Left half of a walking toy's gearbox; 60,000 a year. Datum: crank axis; s along the motor, t up, z outward from the joint, which lies on the motor's axis.

- Crank journal: 8 mm, z 7.5 to 11, loaded with 119 N.
- Gear pins: 2 mm, ending at z 8.6, at (9.9, 6.9), (19.9, 2.2) and (30.7, 0.1). Their gears end at z 6.0, 6.0 and 4.8.
- Motor: 20.1 mm round, 15.1 mm over its flats, 25 mm long, face at s = 46.2, axis at t = 0.1. A 6.15 mm boss stands 1.6 mm out of its face, and a 10 mm boss 2 mm out of its back.
- Screws of 2.3 mm come from the right half at (-8.5, 12.5), (27, 13.3), (41, -8.2) and (75.7, 8.9).
- A rod at z 4.3 to 7.3 leaves the crank toward (-0.90, -0.43) and needs 7.6 mm above its line and 5 mm below.
- Body bosses with 5.75 mm bores end at z 9.15, at (38, 4) and (63, 2).
- The crank comes through its bush from outside; everything else is laid in from the open side.

Everything but the crank must drop in from above, so this half is an open tray. Its floor lies 7.6 mm below the joint, and the motor's flat rests on it with its axis on the joint. A bulkhead takes the motor's face.

Moulded ABS holds the three gear centres in one piece. The wall is 1.5 mm. Each pin stands in a 4.2 mm boss whose top also locates its gear, with 0.1 mm of end play. The holes are close, at 2.04 mm, over their last 2.8 mm. Only the one at (30.7, 0.1), 3.8 mm deep, widens above that; the other two are 2.6 mm deep and close all the way up to the 0.4 mm chamfers that lead the pins in. Fillets of 0.5 mm strengthen the roots of the bosses.

The crank's bush is carried outward to a length of 3.2 mm, of which its chamfer leaves 2.9 mm to bear. At 119 N that makes 119 / (8 x 2.9) = 5.1 MPa, fair for a greased bearing at this slow speed.

The screw bosses are on this side. Two 5.6 mm pegs on the outside plug into the body, so the gearbox needs no screws of its own there.

CAD program (build123d, mm):

```python
"""Gearbox left. The origin is the toy's hip axis, at the joint; the crank's axis stands at (-30, 15).
The heights given for gears, case and crank count from the toy's middle plane, which lies at z = -3.4."""

import math
from itertools import pairwise
from build123d import *

LEFT, RIGHT = 1, -1
DRAFT, PIN_DRAFT = 0.7, 0.6
SHUT_OFF = 3
RIB = 1.2
PLAY = 0.2  # running fits of moulded pieces
CORNER, ROOT = 0.7, 0.5  # inside corners between walls, and at the roots of bosses and ribs
LEAD = 0.4  # chamfers that lead a pin into its hole
HIP = (3, 102)
NECK = (-55, 147)


def toward(start, length, degrees):
    """The point at a length and an angle from another."""
    return (start[0] + length * math.cos(math.radians(degrees)), start[1] + length * math.sin(math.radians(degrees)))


def heading(start, end):
    return math.degrees(math.atan2(end[1] - start[1], end[0] - start[0]))


def box(x0, x1, y0, y1, r=0.5):
    """The wheels of a rectangle with round corners."""
    return ((x0 + r, y0 + r, r), (x1 - r, y0 + r, r), (x1 - r, y1 - r, r), (x0 + r, y1 - r, r))


def placed(wheels, at, degrees=0):
    return tuple((*toward(at, math.hypot(x, y), heading((0, 0), (x, y)) + degrees), r) for x, y, r in wheels)


SMALL = dict(d=2.3, pilot=1.8, clear=2.5, well=4.9, boss=5.4)
SLOTTED = 0.2  # each way, for the scatter of a long moulding
SPIGOT, HEAD_SEAT = 1.2, 2.8  # a boss enters the other half so far; the screw's head bears so far behind the parting
TRUNK_SLOPE = -33


def aside(point):
    """A place in the toy's side view, turned into this program's s and t."""
    return toward((0, 0), math.dist(HIP, point), heading(HIP, point) - TRUNK_SLOPE)


MODULE = 0.5
CENTRE_PLAY = 0.05
PINION = 10
SECOND = 34
THIRD = 34
OUTPUT = 38
CRANK_AT = (-30, 15)
THIRD_AT = toward(CRANK_AT, MODULE * (PINION + OUTPUT) / 2 + CENTRE_PLAY, 35)
SECOND_AT = toward(THIRD_AT, MODULE * (PINION + THIRD) / 2 + CENTRE_PLAY, -25)
CROWN_AT = toward(SECOND_AT, MODULE * (PINION + SECOND) / 2 + CENTRE_PLAY, -11)
MOTOR_Z, MOTOR_FACE = 3.4, CROWN_AT[0] + 15.5  # the gearbox parts on the motor's axis
MOTOR_FLATS = 15.1
MOTOR_LENGTH = 25
MOTOR_BOSSES = (6.15, 10)
MOTOR_TAG = (4.2, 5.8)
END_PLAY = 0.1
OUTPUT_Z = -5.5
CROWN_Z = 6.7
CROWN_DISC = 1.5
GEAR_PIN = 2
GEAR_PIN_LENGTH = 24
GEAR_PIN_SEAT = 2.8
GEAR_ENDS = {CROWN_AT: (2.1, CROWN_Z + CROWN_DISC), SECOND_AT: (-1.7, 9.4), THIRD_AT: (-6.9, 9.4)}  # each gear runs loose on its pin, between two bosses
CASE_INSIDE, CASE_WALL = 11, 1.5
CASE_OUTSIDE = CASE_INSIDE + CASE_WALL
CASE_SCREWS = ((-38.5, 27.5), (-3, 28.3), (11, 6.8))
CASE_PEGS, CASE_PEG = ((8, 19), (33, 17)), 5.6
CASE_BACK = MOTOR_FACE + MOTOR_LENGTH + 0.2
CASE_LUG = (CASE_BACK + 4.3, CROWN_AT[1] + 8.8)  # a fourth screw, behind the motor
CASE = ((*CRANK_AT, 10.6), *((CASE_BACK - 1, CROWN_AT[1] + t, 1) for t in (-9.5, 9.5)), (*CASE_SCREWS[1], 2.4), (*THIRD_AT, 10), (*CASE_SCREWS[0], 2.4))
JOURNAL = 8
CLUTCH_D = 11
CLUTCH_LIFT = 1
CRANK_WEB = (14.4, 16.9)
ROD_PIN = toward(NECK, 13, 228)
ROD_ANGLE = heading(CRANK_AT, aside(ROD_PIN))


def belt(wheels, grow=0, z=0):
    """The outline of a belt round wheels (x, y, radius), anticlockwise; a radius below 0 makes a hollow."""
    wheels = [(x, y, r + grow) for x, y, r in wheels]
    if len(wheels) == 1:
        return Wire.make_circle(wheels[0][2], Plane((*wheels[0][:2], z)))
    ways = [heading(a, b) - 90 - math.degrees(math.asin((b[2] - a[2]) / math.dist(a[:2], b[:2]))) for a, b in pairwise(wheels + wheels[:1])]
    edges = []
    for k, (wheel, after) in enumerate(pairwise(wheels + wheels[:1])):
        wrap = (ways[k] - ways[k - 1]) % 360 - (360 if wheel[2] < 0 else 0)
        edges.append(Edge.make_three_point_arc(*((*toward(wheel, wheel[2], ways[k - 1] + wrap * part), z) for part in (0, 0.5, 1))))
        edges.append(Edge.make_line((*toward(wheel, wheel[2], ways[k]), z), (*toward(after, after[2], ways[k]), z)))
    return Wire(edges)


def prism(wheels, z0, z1, grow=0, draft=DRAFT):
    """A belt's outline, true at z0 and narrowing by the draft toward z1 (widening, if the draft is below 0)."""
    return Solid.make_loft([belt(wheels, grow, z0), belt(wheels, grow - abs(z1 - z0) * math.tan(math.radians(draft)), z1)], ruled=True)


def window(wheels, top):
    """An opening from the parting plane to a height; its edges lean, for the mould's halves to shut on."""
    return prism(wheels, top, -1, -top * math.tan(math.radians(DRAFT)), -SHUT_OFF)


def rooted(solid, floor):
    """A boss or a rib with a fillet at its root, and the floor that it stands on."""
    joined = solid + prism(box(-90, 90, -90, 90), floor, 60, draft=0)
    return joined.fillet(ROOT, [edge for edge in joined.edges() if abs(edge.center().Z - floor) < 0.01 and edge.is_interior])


def rounded(solid, radius):
    """With the edges of its top face rounded."""
    return solid.fillet(radius, solid.faces().sort_by(Axis.Z)[-1].edges())


def post(at, d, z0, z1, draft=DRAFT):
    """A round post, d across at z0 and narrowing by the draft toward z1."""
    base, high = Plane((*at, z0), x_dir=(1, 0, 0), z_dir=(0, 0, z1 - z0)), abs(z1 - z0)
    return Solid.make_cone(d / 2, d / 2 - high * math.tan(math.radians(draft)), high, base) if draft else Solid.make_cylinder(d / 2, high, base)


def peg(at, d, z0, z1, draft=DRAFT, lead=LEAD):
    """A post with a chamfered tip."""
    solid = post(at, d, z0, z1, draft)
    return solid.chamfer(lead, None, [solid.edges().filter_by(GeomType.CIRCLE).sort_by_distance((*at, z1))[0]])


def funnel(at, d, z, way, lead=LEAD):
    """The chamfer at the mouth of a hole that runs from z along +z (way 1) or -z."""
    return post(at, d + 2 * lead, z, z + way * (lead + 0.1), 45)


def rod(start, end, d):
    return Solid.make_cylinder(d / 2, (Vector(end) - Vector(start)).length, Plane(start, z_dir=Vector(end) - Vector(start)))


def cut(*solids):
    add(list(solids), mode=Mode.SUBTRACT)


def pillar(at, d, end, bore=0):
    """A boss that hangs from the wall of a half and ends at a height, cored up to that wall."""
    solid = post(at, d, end, 45, -DRAFT)
    return solid - post(at, bore + 0.02, end - 1, 46, PIN_DRAFT) if bore else solid


def wells(places, screw):
    """Where the heads of the screws go in. A place's third number moves the joint of its bosses into the other half."""
    return [post((x, y), screw["well"], HEAD_SEAT - sum(level), 45, -DRAFT) for x, y, *level in places]


def screwing(places, screw, takes_thread, datum=None):
    """What the screws between two halves ask of one of them: bosses in its room, stubs on them, and holes through it.
    Where a pin at a datum locates the halves, the holes are slots that point to it."""
    spigot, mouth, bosses, stubs, holes = screw["pilot"] + 2.3, screw["pilot"] + 0.1, [], [], []
    for x, y, *level in places:
        at, level = (x, y), sum(level)
        if takes_thread:
            bore = post(at, mouth, level - 2, 46, PIN_DRAFT)
            bosses.append(pillar(at, screw["boss"], level or -1) - bore)
            stubs.append(peg(at, spigot, level, level - SPIGOT, 0) - bore)
            continue
        bosses.append(pillar(at, screw["well"] + 2.4, -1))
        stubs += [post(at, screw["well"] + 2.4, 0, -level)] if level else []
        if datum:
            slot = lambda d: tuple((*toward(at, way * SLOTTED, heading(at, datum)), d / 2) for way in (-1, 1))
            holes += [prism(slot(screw["clear"]), 0, 4, draft=0), prism(slot(spigot + 0.15), -1, SPIGOT + 0.1, draft=0), prism(slot(spigot + 0.15), 0, LEAD + 0.1, LEAD, 45)]
        else:
            holes += [post(at, screw["clear"], -level, 4, 0), post(at, spigot + 0.15, -level - 1, SPIGOT + 0.1 - level, 0), funnel(at, spigot + 0.15, -level, 1)]
    return bosses, stubs, [] if takes_thread else holes + wells(places, screw)


def flip(side):
    """Halves are drawn as left ones; this turns a right one over."""
    if side == RIGHT:
        mirror(about=Plane.XY, mode=Mode.REPLACE)


def along(at, degrees, start, end, d):
    """A round hole or pin that lies in the parting plane."""
    return rod((*toward(at, start, degrees), 0), (*toward(at, end, degrees), 0), d)


def case_form(side, depth):
    """A gearbox half at a depth under its outside, with z from its parting."""
    form = prism(CASE, -0.5 if depth else 0, CASE_OUTSIDE - side * MOTOR_Z - depth, CASE_WALL - depth)
    return rounded(form, CORNER) if depth else form


def case_notches(side):
    """For the motor's two bosses; on the left for the neck rod, on the right for the motor's tags with their wires."""
    s, t = MOTOR_FACE, CROWN_AT[1]
    notches = [along((s, t), 0, -3, 1, MOTOR_BOSSES[0] + 0.1)]
    if side == LEFT:
        return [*notches, along((s, t), 0, MOTOR_LENGTH - 1, MOTOR_LENGTH + 4, MOTOR_BOSSES[1] + 0.1), window(placed(box(7.5, 15, -7.6, 5), CRANK_AT, ROD_ANGLE), CASE_INSIDE - MOTOR_Z)]
    return [*notches, window(box(CASE_BACK - 1, CASE_BACK + 3, t - MOTOR_TAG[0] - 1.7, t + MOTOR_TAG[0] + 1.7), MOTOR_FLATS / 2)]


side = LEFT

floor, top = CASE_INSIDE - side * MOTOR_Z, CASE_OUTSIDE - side * MOTOR_Z
bosses, spigots, holes = screwing(CASE_SCREWS, SMALL, side == LEFT)
s, shoulders = MOTOR_FACE, {at: side * (ends[side == LEFT] - MOTOR_Z) + END_PLAY for at, ends in GEAR_ENDS.items()}
bulkhead = prism(box(s - 1.5, s - 0.15, -5, 35), -1, 20, draft=-0.5)
inside = [*bosses, *(pillar(at, 4.2, z) for at, z in shoulders.items())]
if side == RIGHT:
    inside += [bulkhead, *(prism(box(s + x, s + x + RIB, -5, 35), MOTOR_FLATS / 2 + 0.05, 20, draft=-0.5) for x in (5, 18))]
    inside.append(pillar(CRANK_AT, CLUTCH_D + 3.2, MOTOR_Z - OUTPUT_Z + CLUTCH_LIFT, CLUTCH_D + 0.8))  # keeps the output gear in mesh while the clutch slips
inside = [rooted(feature, floor) for feature in inside] + ([bulkhead] if side == LEFT else [])  # on the left the motor lies on the floor, against the bulkhead
with BuildPart() as half:
    add(case_form(side, 0))
    add([post(CRANK_AT, JOURNAL + 3.4, top, top + CRANK_WEB[0] - CASE_OUTSIDE - PLAY, 0), *(peg(at, CASE_PEG, top, top + 3, 0, 0.6) for at in CASE_PEGS),
         *(post(at, 4.8, top, top + 0.7, 0) for at in shoulders),
         prism(((CASE_BACK - 1, CASE_LUG[1], 2.4), (*CASE_LUG, SMALL["boss"] / 2)), 0, 6.5 if side == LEFT else HEAD_SEAT)])
    cut(case_form(side, CASE_WALL) - inside)
    if spigots:
        add(spigots)
    cut(*holes, *case_notches(side), post(CASE_LUG, SMALL["pilot" if side == LEFT else "clear"], 0, 7, 0),
        post(CRANK_AT, JOURNAL + 0.1, floor - 1, 25, 0), funnel(CRANK_AT, JOURNAL + 0.1, top + CRANK_WEB[0] - CASE_OUTSIDE - PLAY, -1, 0.3),
        *(post(at, CASE_PEG - 2.6, top, top + 3, 0) for at in CASE_PEGS))
    for at, z in shoulders.items():
        bottom = floor + GEAR_PIN_LENGTH / 2 - CASE_INSIDE + 0.1
        cut(post(at, GEAR_PIN + 0.04, bottom, bottom - GEAR_PIN_SEAT, 0), post(at, GEAR_PIN + 0.04, bottom - GEAR_PIN_SEAT, 0, -PIN_DRAFT), funnel(at, GEAR_PIN + 0.04, z, 1))
    flip(side)

result = half.part
```
